- Holds one end of a knife blade, edge up, on the table of a sharpness tester. Two are used per machine.
- Datum: centre of the top face of the dovetail bar it slides on. The bar has 60° flanks that would meet its top 45 mm apart; the sharp edges are cut back to 43.8 mm. It stands 11 mm above the table.
- A bought knob with an M6 x 32 stud locks it from the front.
- The blade's rear face must lie 17.5 mm behind the datum, every time.
- Blades 20 to 60 mm wide: edge 62 to 84 mm above the datum.
- Sliding jaw with pad: 23 mm thick, 30 mm wide, opening 12 mm. An M8 screw pushes it, 39 mm up, with up to 600 N. Its 8 mm guide pin, 21 mm up, reaches 26 mm forward of the jaw.
- The test head passes 80 mm above the datum.
- Abrasive dust, damp blades.
- 120 a year.

The rear face has to repeat, so all the play goes to one side. The dovetail fits the bar's rear flank and leaves 0.6 mm at the front. The knob's stud bears on the front flank, its axis 5 mm below the bar's top, and draws the rear flank home and down.

The throat is 35 mm wide: 23 for the jaw and 12 for the opening. Its floor is 12 mm up and serves blades from 52 mm. M4 holes at 28 and 45 mm in the rear wall take a rest screw for narrower ones.

The front wall is 23 mm thick, for a long M8 thread and a guide for the pin, which keeps 14 mm of hold with the jaw closed.

The floor is the weakest section. With 600 N at the top of the 56 mm high walls it sees 600 x 50 / 720 = 42 MPa in bending, little for 42CrMo4. That steel also suits threads used at every test. The body is milled from bar, throat from above and dovetail from below, then nickel plated against damp.

The part in FreeCAD (millimetres):

```python
"""Vice body."""

import FreeCAD as App
import Part
from FreeCAD import Vector
from math import radians, tan

PLAY = 0.05
BAR_W = 45
DOVETAIL = 60
DOVETAIL_PLAY = 0.3
VICE_W, VICE_YS, VICE_ZS, THROAT_YS, THROAT_Z = 30, (-40.5, 34.5), (-10, 56), (-17.5, 17.5), 12
THUMB_Z = 39
STAR_Z = -5
GUIDE_PIN = (8, 40)
GUIDE_PIN_Z = 21
REST_ZS = (28, 45)  # the spine lies on a rest screw in one of these holes (blades 15 to 51 wide) or on the throat's floor (52 to 72)


def block(ys, zs):
    return Part.makeBox(
        VICE_W, ys[1] - ys[0], zs[1] - zs[0], Vector(-VICE_W / 2, ys[0], zs[0])
    )


def round_bar(d, start, end, z):
    return Part.makeCylinder(d / 2, end - start, Vector(0, start, z), Vector(0, 1, 0))


def flank(depth):
    """Half the dovetail's width, so far under its top."""
    return BAR_W / 2 - depth / tan(radians(DOVETAIL))


(front, back), (low, high), (near, far) = VICE_YS, VICE_ZS, THROAT_YS
bottom, top = flank(-low) + DOVETAIL_PLAY, flank(0) + DOVETAIL_PLAY
profile = [(bottom, low), (top, 0), (-top, 0), (-bottom, low), (bottom, low)]
dovetail = Part.Face(
    Part.makePolygon([Vector(-VICE_W / 2, y - DOVETAIL_PLAY, z) for y, z in profile])
).extrude(Vector(VICE_W, 0, 0))

result = block(VICE_YS, VICE_ZS)
result = result.cut(block(THROAT_YS, (THROAT_Z, high)))
result = result.cut(dovetail)
result = result.cut(round_bar(8, front, near, THUMB_Z))
result = result.cut(round_bar(6, front, 0, STAR_Z))
result = result.cut(round_bar(GUIDE_PIN[0] + PLAY, front, near, GUIDE_PIN_Z))
for z in REST_ZS:
    result = result.cut(round_bar(4, far, back, z))

Part.show(result)
```
